A delivery robot charges by backing onto a dock, and this part holds its two charging bars in the rear shell and insulates them from each other. The datum is the middle of the shell's window, on the outer face. The window is 104 × 52 mm with 8 mm corners, in a 3 mm ABS wall. The copper bars are 84 × 14 × 3 mm, lie level at 12 mm above and below the middle, and take M3 screws at 32 mm either side. They must stand clear of the shell's face. The dock's contacts push inward with 40 N in all, and the bars carry 54.6 V at 3 A. Splashes reach the outside. Yearly need: 200.

PA12 insulates, and at 200 a year printing avoids a tool. The part is a stepped plate. Its plug is 103 × 51 mm, which leaves 0.5 mm all round in the window, and it ends 1 mm proud of the shell so that the bars stand clear.

Behind the wall a flange of 128 × 76 mm laps the window by 12 mm on every side and is bonded to the shell. The dock pushes it off its glue, but 40 N over some 4,300 mm² is only about 0.01 MPa. The whole plate is 7 mm thick under the bars. Four 3.4 mm holes take the screws, two of which also serve as terminals inside. The bars keep 10 mm of nylon between them.

CAD program (FreeCAD, mm):

```python
"""Dock holder. Fills the rear shell's window and comes off with the shell, whose face is z = 0."""

import FreeCAD as App
import Part
from FreeCAD import Vector

WALL = 3  # formed ABS
SEAT = WALL + 0.06
DOCK_WINDOW = (104, 52)
DOCK_PITCH = 24
DOCK_T = 6
DOCK_SCREW_X = 32
CLEAR = {3: 3.4, 4: 4.5, 5: 5.5, 6: 6.6}
SIDES = (-1, 1)


def both(points):
    """The points on the left and on the right."""
    return [(s * p[0], *p[1:]) for p in points for s in SIDES]


def rounded(w, h, r, start, end):
    """A centred w x h plate from z = start to z = end, its upright edges rounded to r."""
    box = Part.makeBox(w, h, end - start, Vector(-w / 2, -h / 2, start))
    upright = [e for e in box.Edges if e.BoundBox.ZLength > (end - start) / 2]
    return box.makeFillet(r, upright)


def dock_screws():
    return both([(DOCK_SCREW_X, s * DOCK_PITCH / 2) for s in SIDES])


w, h = DOCK_WINDOW
part = rounded(w - 1, h - 1, 7.5, -SEAT, 1).fuse(rounded(w + 24, h + 24, 12, -DOCK_T, -SEAT))
holes = [Part.makeCylinder(CLEAR[3] / 2, DOCK_T + 3, Vector(x, y, -DOCK_T - 1)) for x, y in dock_screws()]

result = part.cut(holes).removeSplitter()
Part.show(result)
```
